The far end of our robot track needs a low barrier across it, so that feet and dropped tools don't get onto the bed where the carriage comes to rest.

It stands on two sheet covers, whose tops are level and lie from 355 to 480 mm either side of the track's centre. Between them is open space, closed at the bed's end by an upright plate. The plate is 12 mm thick, stands just outside that end and is level with the covers' tops. Four M6 screws already hold the covers down there, at 425 each side of centre, 18 and 42 mm in from the bed's end. The guard may share them.

The carriage's motor overhangs the bed's end at full travel, with its underside 134 mm above the covers. Nothing may touch it. Beyond the end there is free floor. The guard has no rated load, but it will be knocked by shoes and brooms, and hands will rest on it. One per track, 120 a year.

The job is a long, light angle, so it is laser-cut from 3 mm S235 and folded; 120 a year justify no tool.

The guard is 910 long, which reaches over both pairs of screws at ±425. Its foot runs about 52 mm in from the bed's end and takes both screws of each pair. The holes are 7.5 for M6, to allow for the position of two separate covers.

The upright rises 96.5 mm above the covers, which leaves 37 mm under the passing motor. That clears the motor but would crush a hand resting on the guard, which needs 100 mm. Lowered to 34 mm, the guard would spare the hand but hardly stop a shoe. So the height stays, and the robot cell's designer is asked for a fence, 2 m high and outside all that the robot can reach with its load, which is over 2 m past the guard and so beyond a person's reach too, with a gate that stops the drive and the robot, so that nobody can reach the guard while the carriage can move. The guard isn't fitted before that fence stands. A free edge this long would be floppy and sharp, so the top is folded outward by 30 mm. That lip stiffens the span between the screws and gives the hand a flat top, but its blunt bend faces the bed and its cut edge faces outward. The cut edges are broken by 0.3 while the blank is still flat. Square corners would still be sharp, and the lip's two stick out toward legs and hands, so all four corners of the blank are rounded by 10 mm.

The model, in build123d:

```python
"""End guard. x is measured from the track's centre, y inward from the bed's end, z up from the floor; the covers' tops are at z = 405."""

import math
from typing import NamedTuple
from build123d import *

PITCH = {4: 0.7, 5: 0.8, 6: 1, 8: 1.25, 10: 1.5, 12: 1.75, 16: 2, 18: 1, 20: 2.5, 24: 3, 32: 1.5, 50: 1.5}  # M18, M32 and M50 are the fine threads of sensors, sockets and conduits
BROKEN_EDGE = -0.3
Z = Vector(0, 0, 1)
CUT = Mode.SUBTRACT


def cross(x):
    """Sketch plane at x; its coordinates are y, z."""
    return Plane.YZ.offset(x)


def along(origin, z_dir, x_dir=None):
    return Plane(origin, x_dir=x_dir, z_dir=z_dir).location


def outline(corners, plane=Plane.XY):
    """A closed sketch through corners (u, v); a third number rounds that corner, or chamfers it if negative."""
    points, runs = [Vector(c[0], c[1]) for c in corners], []
    for k, corner in enumerate(corners):
        p, size = points[k], corner[2] if len(corner) > 2 else 0
        a, b = (points[k - 1] - p).normalized(), (points[(k + 1) % len(points)] - p).normalized()
        half = math.radians(a.get_angle(b)) / 2
        if size > 0:
            leg = size / math.tan(half)
            runs.append([p + a * leg, p + (a + b).normalized() * (size / math.sin(half) - size), p + b * leg])
        else:
            runs.append([p - a * size, p - b * size] if size else [p])
    edges = []
    for run, following in zip(runs, runs[1:] + runs[:1]):
        if len(run) > 1:
            edges.append(Edge.make_three_point_arc(*run) if len(run) == 3 else Edge.make_line(*run))
        if (following[0] - run[-1]).length > 1e-6:
            edges.append(Edge.make_line(run[-1], following[0]))
    face = Face(Wire(edges))
    return plane * (face if face.normal_at().Z > 0 else -face)


def grid(us, vs):
    return [(u, v) for u in us for v in vs]


def both(size, middle=0):
    return (middle - size, middle + size)


class Holes(NamedTuple):
    """Like holes: their mouths, the way into the metal, and a thread, a counterbore or a reamed size."""

    mouths: list
    way: Vector
    d: float
    depth: float
    blind: bool = False
    thread: bool = False
    reamed: bool = False
    bore: float = 0
    sunk: float = 0
    edge: float = 0

    def seats(self, frame=Pos(), lift=0):
        """Where the screws' heads bear."""
        return [frame * along(p + self.way * (self.sunk - lift), -self.way) for p in self.mouths]

    def drilled(self):
        """Diameter and depth of the drill's hole."""
        return (self.d - PITCH[self.d], self.depth + 2.5 * PITCH[self.d] * self.blind) if self.thread else (self.d, self.depth)

    def threads(self):
        return [{"male": False, "d": self.d, "pitch": PITCH[self.d], "from": list(p), "to": list(p + self.way * self.depth)} for p in self.mouths]


def plain(way, level, spots, d, depth, **more):
    """Holes that enter the plane at level; spots are its sketch coordinates."""
    mouths = [Vector(level, u, v) if way.X else Vector(u, level, v) if way.Y else Vector(u, v, level) for u, v in spots]
    return Holes(mouths, way, d, depth, **more)


def drill(*patterns):
    """Cuts hole patterns from the piece that is being built."""
    tools = []
    for holes in patterns:
        r, (core, deep) = holes.d / 2, holes.drilled()
        mouth = [(holes.bore / 2, 0), (holes.bore / 2, -holes.sunk), (r, -holes.sunk)] if holes.sunk else [(r, 0)]
        if holes.edge:
            mouth[:1] = [(mouth[0][0] + holes.edge, 0), (mouth[0][0], -holes.edge)]
        run_out = [(core / 2, -holes.depth), (core / 2, -deep)] if deep > holes.depth else []
        tip = deep + 0.3 * core * holes.blind
        tool = Solid.revolve(outline([(0, 0), *mouth, (r, -holes.depth), *run_out, (0, -tip)], Plane.XZ), 360, Axis.Z)
        tools += [along(p, -holes.way) * tool for p in holes.mouths]
    if tools:
        add(tools, mode=CUT)


class Fold(NamedTuple):
    """Bent sheet: the middle line of its section on a sketch plane, and how far it runs from that plane."""

    path: list
    thickness: float
    plane: Plane
    length: float

    @property
    def radius(self):
        return 1.5 * self.thickness

    def section(self):
        points, t = [Vector(*p) for p in self.path], self.thickness
        ways = [(b - a).normalized() for a, b in zip(points, points[1:])]
        flanks = {1: [], -1: []}
        for p, before, after in zip(points, ways[:1] + ways, ways + ways[-1:]):
            normal, turn = Z.cross(before + after) / (1 + before.dot(after)), before.cross(after).Z
            for hand, corners in flanks.items():
                q = p + normal * (hand * t / 2)
                corners.append((q.X, q.Y, 0 if abs(turn) < 1e-9 else self.radius + t * (turn * hand < 0)))
        return outline(flanks[1] + flanks[-1][::-1], self.plane)


def deburr(sheet, thickness):
    """Breaks both edges of every cut in the sheet that is being built."""
    corners = sheet.edges().filter_by(lambda edge: math.isclose(edge.length, thickness, abs_tol=1e-4))
    cuts = sheet.faces().filter_by(lambda face: any(edge in corners for edge in face.edges()))
    chamfer([edge for edge in cuts.edges() if edge not in corners], -BROKEN_EDGE)


def make_folded(fold, *holes, deburred=False, corner=0):
    with BuildPart() as sheet:
        extrude(fold.section(), fold.length)
        if corner:
            fillet(sheet.edges().filter_by(lambda edge: math.isclose(edge.length, fold.thickness)), corner)
        if deburred:
            deburr(sheet, fold.thickness)
        drill(*holes)
    return sheet.part


BEAM_X = 387
COVER_TOP = 405
SHEET_T = 3
STOP_LENGTH = 60
COVER_TOP_SPOTS = grid([38], both(12))
END_GUARD = Fold([(52, COVER_TOP + SHEET_T / 2), (0, COVER_TOP + SHEET_T / 2), (0, 500), (-30, 500)], SHEET_T, cross(-455), 910)
GUARD_HOLES = plain(-Z, COVER_TOP + SHEET_T, [(hand * (BEAM_X + x), STOP_LENGTH / 2 + y) for hand in (-1, 1) for x, y in COVER_TOP_SPOTS], 7.5, SHEET_T)

GUARD_CORNER = 10  # rounds the blank's four corners, as the lip's two stick out toward legs and hands

result = make_folded(END_GUARD, GUARD_HOLES, deburred=True, corner=GUARD_CORNER)
```
